A fitter lowers a filter cartridge of about 4 kg, 400 mm long, into a deep can and cannot see its lower end. Four of these guides on the seat plate must bring it to the middle. Radii are from the can's axis, heights from the top of the seat plate.

- The cartridge's bore is 200 mm. At rest its straight part runs from about 10 to 21 mm high. It must end within 2 mm of centre.
- On the way down the bore passes a sheet-metal hat whose rim is at 75 mm inside radius and 64 mm high. It must not catch between hat and guide.
- The inlet opening in the plate reaches 57 mm radius and stays clear.
- The guides are fixed to the steel plate for good, at 45° to a bridge whose feet are 50 mm wide.
- Oily air, 5 to 80 °C.

That makes 1,200 guides a year.

A flat plate on edge does this job with no bending, so I laser cut the fin from 5 mm S235 and deburr it, since the cartridge rubs on it. Both sides of its foot can take a weld.

The outer edge does the guiding. Up to 18 mm high it is upright at 99 mm radius, which gives the 100 mm bore radius 1 mm of play and overlaps its straight part. Above that it slopes inward to 72 mm radius at 60 mm high. That is 27 mm in over 42 mm up, steep enough for the cartridge to slide down under its own weight.

The tip lies 3 mm inside the hat's rim and 4 mm below it, so the bore leaves the hat and meets the slope without finding an edge to sit on. The back edge is upright at 66 mm radius, 9 mm clear of the inlet opening.

The part in CadQuery (millimetres):

```python
"""Guide fin. Leads the cartridge's bore to the middle of the seat; x is the radius, y the height."""

import cadquery as cq

PLATE_T = 5
FIN_PLAY = 1
FIN_BACK, FIN_TIP, FIN_H, FIN_LAND = 66, 72, 60, 18  # the tips stand inside the deflector's rim
CART_BORE = 200

land = CART_BORE / 2 - FIN_PLAY
result = (
    cq.Workplane("XY")
    .polyline([(FIN_BACK, 0), (land, 0), (land, FIN_LAND), (FIN_TIP, FIN_H), (FIN_BACK, FIN_H)])
    .close()
    .extrude(PLATE_T / 2, both=True)
)
```
